The spine carries a robot's wrist and hand from the forearm's twist actuator. Datum: the twist axis, z = 0 at elbow height, hand toward −z.

- Twist actuator, 38 mm across, from z = −25 to −63. Output at −63: 10 mm recess, four M3 on a 20 mm circle at 45°.
- Stop rib on the elbow: radius 19.5 to 23.5, z = −25 to −29.5. It expects a 14 mm wide counterpart at −x; peak 10 N m.
- Wrist actuator, 38 mm across, axis along x at z = −200. Back face at x = −19: 10 mm recess, four M3 on a 30 mm circle at 45°.
- Heat sink outside x = −24: M3 threads at z = −76 and −126. The converter it cools faces the axis; its board has M2.5 standoffs at y = ±9, z = −81 and −123.
- Cover screws, 2.9 mm, at y = ±7.5, z = −172. Lead clip, M3, at y = 3.5, z = −31.
- Peak force 90 N across the arm at z = −332. 10 a year.

I need one stiff member that also leads heat outward, so the spine is milled from a block of 6061.

A bar, 26 mm wide and 10 mm thick, runs along one side and leaves the middle free for the converter. The converter's heat crosses 10 mm of aluminium to the sink. A 7 mm hub reaches over to the twist output, with a pilot and four holes.

At the wrist the bar thins to 5 mm, so that the actuator sits centred on the axis with countersunk screws outside. Just before the actuator backs this thin plate, at z = −179, the moment is 90 × 153 = 13,800 N mm, and Z = 30 × 5² / 6 = 125 mm³, which gives 110 MPa. 6061-T6 yields at about 275.

A tongue, 14 × 4.5 mm, runs up past the twist actuator with 0.5 mm to spare and meets the stop rib. The stop force is about 10 / 0.0215 = 465 N, and bends it at 74 MPa where it widens into the bar.

The part in OpenSCAD (millimetres):

```openscad
// Forearm spine.

$fn = 96;
eps = 0.01;

FOREARM = 200;
P_CLIP_REACH = 7;
// actuator
WRIST_D = 38;
WRIST_L = 38;
WRIST_OUTPUT_CIRCLE = 20;
WRIST_REAR_CIRCLE = 30;
WRIST_PILOT = 10;
J5_SEAT = -25;
WRIST_PILOT_L = 1.5;
REAR_PILOT_L = 1;
J5_FACE = J5_SEAT - WRIST_L;
WRIST_PLATE = 5;
SPINE_T = 10;
SPINE_HALF = 13;
SPINE_HUB_T = 7;
SPINE_X = -WRIST_L / 2 - WRIST_PLATE;
SINK_SCREW_Z = [-76, -126];
SINK_SEAT = 3.2;
TONGUE_W = 14;
TONGUE_IN = WRIST_D / 2 + 0.5;
TONGUE_TOP = J5_SEAT - 0.5;
TONGUE_CLIP = [P_CLIP_REACH / 2, -31];  // y, z
TONGUE_FILLET = 8;
BRICK_Z = -102;
FOREARM_BOARD_HOLES = [18, 42];
FOREARM_POSTS = [[-7.5, -172], [7.5, -172]];
M3_CLEARANCE = 3.4;
M3_COUNTERBORE = 6;
M3_SINK_HEAD = 6.72;  // ISO10642
FIT = 0.03;
LEAD_IN = 0.4;

hub = J5_FACE - SPINE_HUB_T;
inner = SPINE_X + SPINE_T;

// Stands children on the plane at x: drawn in y, z and rising along +X.
module on_x(x) {
    translate([x, 0, 0]) rotate([90, 0, 90]) children();
}

// A hole along X through the spine at p = [y, z].
module spine_hole(p, d) {
    on_x(SPINE_X - eps) translate(p) cylinder(d = d, h = SPINE_T + 2 * eps);
}

// A pilot with a lead-in at its end.
module spigot(d, length) {
    r = (d - FIT) / 2;
    translate([0, 0, -eps]) cylinder(r = r, h = length - LEAD_IN + eps);
    translate([0, 0, length - LEAD_IN]) cylinder(r1 = r, r2 = r - LEAD_IN, h = LEAD_IN);
}

module countersunk(depth) {
    sink = (M3_SINK_HEAD - M3_CLEARANCE) / 2;
    translate([0, 0, -eps])
        cylinder(r1 = M3_SINK_HEAD / 2 + eps, r2 = M3_CLEARANCE / 2, h = sink + eps);
    translate([0, 0, -eps]) cylinder(d = M3_CLEARANCE, h = depth + 2 * eps);
}

module hub_plate() {
    translate([0, 0, hub]) linear_extrude(SPINE_HUB_T) {
        hull() {
            circle(r = 15.5);
            polygon([[0, 0], [inner + 2, SPINE_HALF], [inner + 2, -SPINE_HALF]]);
        }
        translate([SPINE_X, -SPINE_HALF]) square([SPINE_T + 2, 2 * SPINE_HALF]);
    }
}

module bar() {
    bottom = 30 - FOREARM - 1;
    translate([SPINE_X, -SPINE_HALF, bottom])
        cube([SPINE_T, 2 * SPINE_HALF, J5_FACE - bottom]);
}

module wrist_end() {
    difference() {
        on_x(SPINE_X) linear_extrude(SPINE_T) hull() {
            translate([0, -FOREARM]) circle(d = WRIST_D);
            polygon([[0, -FOREARM], [SPINE_HALF, 30 - FOREARM], [-SPINE_HALF, 30 - FOREARM]]);
        }
        translate([SPINE_X + WRIST_PLATE, -30, -FOREARM - 30])
            cube([SPINE_T - WRIST_PLATE + eps, 60, 51]);
    }
}

module tongue() {
    turn = atan2(SPINE_HALF - TONGUE_W / 2, 12);
    middle = [TONGUE_W / 2 + TONGUE_FILLET, J5_FACE + 12 + TONGUE_FILLET * tan(turn / 2)];
    steps = 12;
    flank = [
        [SPINE_HALF, J5_FACE - eps],
        [SPINE_HALF, J5_FACE],
        for (k = [0 : steps])
            let (a = 180 + turn * (1 - k / steps))
            middle + TONGUE_FILLET * [cos(a), sin(a)],
        [TONGUE_W / 2, TONGUE_TOP]
    ];
    last = len(flank) - 1;
    on_x(SPINE_X) linear_extrude(-TONGUE_IN - SPINE_X)
        polygon(concat(flank, [for (k = [last : -1 : 0]) [-flank[k][0], flank[k][1]]]));
}

difference() {
    union() {
        hub_plate();
        bar();
        wrist_end();
        tongue();
        translate([0, 0, J5_FACE]) spigot(WRIST_PILOT, WRIST_PILOT_L);
        on_x(SPINE_X + WRIST_PLATE) translate([0, -FOREARM]) spigot(WRIST_PILOT, REAR_PILOT_L);
    }

    spine_hole(TONGUE_CLIP, 3);  // M3

    for (a = [45 : 90 : 315])
        rotate([0, 0, a]) translate([WRIST_OUTPUT_CIRCLE / 2, 0, hub - eps])
            cylinder(d = M3_CLEARANCE, h = SPINE_HUB_T + 2 * eps);

    on_x(SPINE_X) translate([0, -FOREARM])
        for (a = [45 : 90 : 315])
            rotate([0, 0, a]) translate([WRIST_REAR_CIRCLE / 2, 0]) countersunk(WRIST_PLATE);

    for (z = SINK_SCREW_Z) {
        spine_hole([0, z], M3_CLEARANCE);
        on_x(inner - SINK_SEAT) translate([0, z])
            cylinder(d = M3_COUNTERBORE, h = SINK_SEAT + eps);
    }

    for (u = [-1, 1], v = [-1, 1])
        spine_hole([u * FOREARM_BOARD_HOLES[0] / 2, BRICK_Z + v * FOREARM_BOARD_HOLES[1] / 2], 2.5);  // M2.5

    for (p = FOREARM_POSTS) spine_hole(p, M3_CLEARANCE);
}
```
